- Keeps a small motor seated in its gearbox; pupils take it off by hand and put it back.
- Datum: the motor's rear face on its axis, x toward the gearbox.
- Motor: a round boss 10 mm across stands 2.3 mm out of the rear face. Two solder terminals, 0.4 mm thick, stand 8 mm either side of the axis. At right angles to them the motor has flats 15.1 mm apart; over its last 5 mm they are 14.3 mm apart, and the rear edge is rounded by 1.2 mm.
- Gearbox: on the flats' sides, two faces 17.4 mm apart begin at x 14. Each has a hook 5 mm wide, 2.7 mm long and 1.2 mm high, ramped toward the motor's tail, with its catching face at x 21.8.
- Load: the motor weighs 17 g; a crash at 0.83 m/s that stops in 1 mm throws it back with 6 N.
- No rattle allowed. The class should see the motor.
- 20,000 a year.

With a hook on each side and a boss in the middle, a U is the natural shape: it pushes on from the tail and snaps over both hooks. Clear PVC gives enough to spring over 1.2 mm and leaves the motor in view.

Rattle is dealt with by length. The windows' edges lie at 21.6 mm and the hooks at 21.8 mm, so each leg is drawn 0.2 mm and keeps pulling. The legs themselves hardly stretch: the tail bends over the motor's rear edge first. The load itself is small: 3 N a leg on (11.5 - 5.4) x 1.2 mm beside the window is 0.4 MPa. The tail bears more, as each leg pulls 3.2 mm outside the flat of the motor's rear face: 9.6 N mm on two strips of 1.85 x 1.2 mm beside the hole is 11 MPa. The standing draw bends it harder: 0.2 mm over 3.2 mm turns the tail by 0.0625 at the flat's edge, 5.95 mm from the axis. With its hole the tail is as stiff as a strip 5.7 x 1.2 mm (0.82 mm⁴), so at 2800 MPa this takes 0.0625 x 2800 x 0.82 / 5.95 = 24 N mm, or 27 MPa beside the hole. Both together are 38 MPa at most, against some 50 MPa for rigid PVC. Held bent, PVC loses about half its pull over the years; the 12 N mm left still exceed the crash's 9.6 N mm.

A 10.3 mm hole lets the boss through and centres the strap. The tail is 14 mm wide there, which leaves 1.85 mm beside the hole and stays 0.8 mm off the terminals; the legs then narrow to 11.5 mm. In the mould a slide forms the inside, so the legs open by 0.6 degrees.

The model, in OpenSCAD:

```openscad
// Motor strap. A U round the motor's tail; its origin is the middle of the face that bears on the end cap.

$fn = 96;

BOX_BACK = 25.2;
DRAFT = 1;
RUNNING_DRAFT = 0.6;
CRADLE_END = 36.3;
CRADLE_T = 17.4;
HOOK_X = 28.5;
HOOK_L = 2.7;
HOOK_W = 5;
STRAP_T = 1.2;
STRAP_W = 11.5;
STRAP_R = 3;
STRAP_WEB = 3;
STRAP_EYE_W = 14;  // its width round the motor's rear boss
STRAP_STRETCH = 0.2;  // how far each leg is drawn into its hook
MOTOR_L = 25;
MOTOR_TAIL_D = 10;
MOTOR_X = BOX_BACK + 0.1;  // the motor's front face; like BOX_BACK, CRADLE_END and HOOK_X, measured back from the gearbox's output shaft, not from the origin
SLOPE = tan(DRAFT);
RUNNING_SLOPE = tan(RUNNING_DRAFT);
STRAP_LEG = MOTOR_X + MOTOR_L - HOOK_X + STRAP_WEB - STRAP_STRETCH;
STRAP_WINDOW = [HOOK_L + 0.3, HOOK_W + 0.4];
STRAP_HOLE = MOTOR_TAIL_D + 0.3;

function half(x, wall) = CRADLE_T / 2 + wall + (x - (MOTOR_X + MOTOR_L - CRADLE_END)) * RUNNING_SLOPE;

// The inside of the strap, grown by a wall; its legs open a little, for draft.
// It runs on past the legs' ends, which strap_plan() trims.
module strap_outline(wall) {
    end = STRAP_LEG + 2 * STRAP_R + wall;
    ridge = wall > 0 ? [[-wall - half(0, wall) * SLOPE, 0]] : [];  // along the parting
    offset(r = STRAP_R + wall)
        offset(delta = -STRAP_R - wall)
            polygon(concat([
                [-wall, -half(-wall, wall)],
                [end, -half(end, wall)],
                [end, half(end, wall)],
                [-wall, half(-wall, wall)]
            ], ridge));
}

// The strap's width along its length; the legs narrow beyond the bends.
module strap_plan() {
    polygon([
        [-2 * STRAP_T, -STRAP_EYE_W / 2],
        [STRAP_R + 0.5, -STRAP_EYE_W / 2],
        [2 * STRAP_R + 1, -STRAP_W / 2],
        [STRAP_LEG, -STRAP_W / 2],
        [STRAP_LEG, STRAP_W / 2],
        [2 * STRAP_R + 1, STRAP_W / 2],
        [STRAP_R + 0.5, STRAP_EYE_W / 2],
        [-2 * STRAP_T, STRAP_EYE_W / 2]
    ]);
}

module strap() {
    difference() {
        intersection() {
            rotate([90, 0, 0])
                linear_extrude(height = STRAP_EYE_W + 2, center = true)
                    difference() {
                        strap_outline(STRAP_T);
                        strap_outline(0);
                    }
            linear_extrude(height = 2 * CRADLE_T, center = true)
                strap_plan();
        }
        translate([STRAP_LEG - STRAP_WEB - STRAP_WINDOW[0] / 2, 0, 0])
            cube([STRAP_WINDOW[0], STRAP_WINDOW[1], 2 * CRADLE_T], center = true);
        rotate([0, 90, 0])
            cylinder(h = 4 * STRAP_T, d = STRAP_HOLE, center = true);
    }
}

strap();
```
